This is the pressure body of a small nitrogen gas spring that stands in a press tool. Heights count from its flat base.

- Outside: 45.2 ±0.1 mm, with round grooves of 1 mm radius centred on the surface at 7 and 41.5 mm for mounting rings.
- A 36.94 mm guide sits inside from 33 mm up to the tube's mouth at 56 mm. Its 2.5 mm O-ring, 38 mm across when free on the guide, seals between 40.5 and 45.2 mm.
- For fitting, the guide goes 8 mm deeper and the O-ring must stay in its bore.
- A 2 mm round-wire ring, 37 mm on its centreline at 51.5 mm, holds the guide against 26.6 kN. The O-ring passes this place undamaged.
- A 30 mm collar descends to 6.5 mm.
- Space below the guide: at least 27 cm³.
- Gas: 350 bar peak, no yield at 1.5 times that, 800,000 strokes.
- 10,000 a year.

A one-piece cup has no joint at the base to leak. I turn it from quenched and tempered 42CrMo4 bar and blacken it.

The 37 mm sealing bore reaches down to 32.4 mm, just below the O-ring's groove at its deepest fitting position of 32.5 mm. Below that the chamber opens to 38 mm. It leaves a 3.6 mm wall; hoop stress is highest at the upper mounting groove, 228 MPa in 3.1 mm.

The floor is 6 mm thick, which gives 0.75 x 35 x 19²/6² = 263 MPa as a clamped plate. Its R4 corner starts at 15 mm radius, where the collar ends, so the two never touch.

The wire ring gets a half-round groove of 1.05 mm radius. Its lower flank is a 15° ramp and its upper edge is rounded 0.2 mm, so the O-ring slides past on its way in. On its way out it bulges 0.5 mm into the groove and meets the steep upper flank, which can nick it, so a guide that has been drawn out gets a new O-ring. At the mouth, a 20° lead-in opens to 38.5 mm, wider than the free O-ring.

CAD program (build123d, mm):

```python
"""Tube."""

from math import cos, radians, sin, tan
from build123d import *

EDGE = 0.2  # broken edges
TUBE_D, TUBE_H, TUBE_CHAMFER = 45.2, 56, 0.8
MOUNT_R, MOUNT_Z = 1, (7, 41.5)  # grooves for the wire rings of the series' foot plate and flange
BORE_D = 37
LEAD_ANGLE = 20  # of the mouth's lead-in and the cone between chamber and bore
MOUTH_LEAD = 2  # opens wider than the guide's O-ring
FLOOR_Z, FLOOR_R = 6, 4
CHAMBER_D, CHAMBER_TOP = 38, 31
LOCK_GROOVE_R = 1.05
LOCK_Z = 51.5
LOCK_RAMP = 15
TUBE_R = TUBE_D / 2
BORE_R = BORE_D / 2
LEAD = tan(radians(LEAD_ANGLE))
BORE_END = CHAMBER_TOP + (CHAMBER_D / 2 - BORE_R) / LEAD
RAMP_TOP = (BORE_R + LOCK_GROOVE_R * cos(radians(LOCK_RAMP)), LOCK_Z - LOCK_GROOVE_R * sin(radians(LOCK_RAMP)))  # in the tube
RAMP_FOOT = (BORE_R, LOCK_Z - LOCK_GROOVE_R / sin(radians(LOCK_RAMP)))

with BuildPart() as tube:
    with BuildSketch(Plane.XZ) as section:
        Polygon((0, 0), (TUBE_R, 0), (TUBE_R, TUBE_H), (BORE_R + MOUTH_LEAD * LEAD, TUBE_H),
                (BORE_R, TUBE_H - MOUTH_LEAD), (BORE_R, BORE_END), (CHAMBER_D / 2, CHAMBER_TOP),
                (CHAMBER_D / 2, FLOOR_Z), (0, FLOOR_Z), align=None)
        fillet(section.vertices().group_by(Axis.Y)[1].sort_by(Axis.X)[-1], FLOOR_R)
        chamfer(section.vertices().group_by(Axis.X)[-1], TUBE_CHAMFER)
        with Locations([(TUBE_R, z) for z in MOUNT_Z]):
            Circle(MOUNT_R, mode=Mode.SUBTRACT)
        with Locations((BORE_R, LOCK_Z)):
            Circle(LOCK_GROOVE_R, mode=Mode.SUBTRACT)
        Polygon(RAMP_FOOT, RAMP_TOP, (BORE_R, LOCK_Z), align=None, mode=Mode.SUBTRACT)  # eases the O-ring past
        fillet(section.vertices().sort_by_distance((BORE_R, LOCK_Z + LOCK_GROOVE_R))[0], EDGE)
    revolve(axis=Axis.Z)

result = tube.part
```
